On a very small circuit board, one signal line of 3 V and at most 4 mA has to hop between two plated holes. They are 0.7 mm wide and 2.4 mm apart in a board 0.6 mm thick. Midway between them sits a dome of epoxy 1.6 mm across and 0.7 mm high, which the link must not touch. A socket stands close on one side of the holes. On the other side the board is free for 2.9 mm, to its edge. Keep the link within 1 mm of the board's top, and insulated where it passes over tracks. It is soldered by hand from below, on 20 boards a year.

A plain staple would be the obvious link, but under the 1 mm limit it would run into the dome, which is 0.7 mm high. So the wire goes round it: two legs rise from the holes, bend over toward the board's free edge and join in a flat half-circle of 1.2 mm radius.

The wire is 0.5 mm copper, far more than 4 mA needs, but stiff enough to keep its shape while it is soldered. It has 0.1 mm of play all round in its holes. The 0.55 mm bends put the loop's underside 0.4 mm over the board and its top at 0.9 mm. The legs pass the dome with 0.15 mm to spare, and the loop ends 2.1 mm from the line of the holes, inside the edge.

The ends stand 0.5 mm out below for the solder. Each leg stays bare from its end to the board's top, 1.1 mm, so that the solder also wets it inside the plated hole; the rest is lacquered as insulation.

CAD program (CadQuery, mm):

```python
"""Jumper. A loop that lies flat on two legs.

z = 0 is at the wire's lower ends, 1.1 mm under the board's top; the board's free edge lies toward -y.
"""

import cadquery as cq

WIRE_D = 0.5
WIRE_BEND_R = 0.55
WIRE_LEG = 1.2
JUMPER_R = 1.2
JUMPER_STRAIGHT = 0.1


top, far = WIRE_LEG + WIRE_BEND_R, -WIRE_BEND_R - JUMPER_STRAIGHT

foot_a, foot_b = [cq.Vector(x, 0, 0) for x in (-JUMPER_R, JUMPER_R)]
leg_a, leg_b = [cq.Vector(x, 0, WIRE_LEG) for x in (-JUMPER_R, JUMPER_R)]
bend_a, bend_b = [cq.Vector(x, -WIRE_BEND_R, top) for x in (-JUMPER_R, JUMPER_R)]
loop_a, loop_b = [cq.Vector(x, far, top) for x in (-JUMPER_R, JUMPER_R)]

path = cq.Wire.assembleEdges(
    [
        cq.Edge.makeLine(foot_a, leg_a),
        cq.Edge.makeTangentArc(leg_a, cq.Vector(0, 0, 1), bend_a),
        cq.Edge.makeLine(bend_a, loop_a),
        cq.Edge.makeThreePointArc(loop_a, cq.Vector(0, far - JUMPER_R, top), loop_b),
        cq.Edge.makeLine(loop_b, bend_b),
        cq.Edge.makeTangentArc(bend_b, cq.Vector(0, 1, 0), leg_b),
        cq.Edge.makeLine(leg_b, foot_b),
    ]
)

result = cq.Workplane("XY", origin=(-JUMPER_R, 0, 0)).circle(WIRE_D / 2).sweep(path)
```
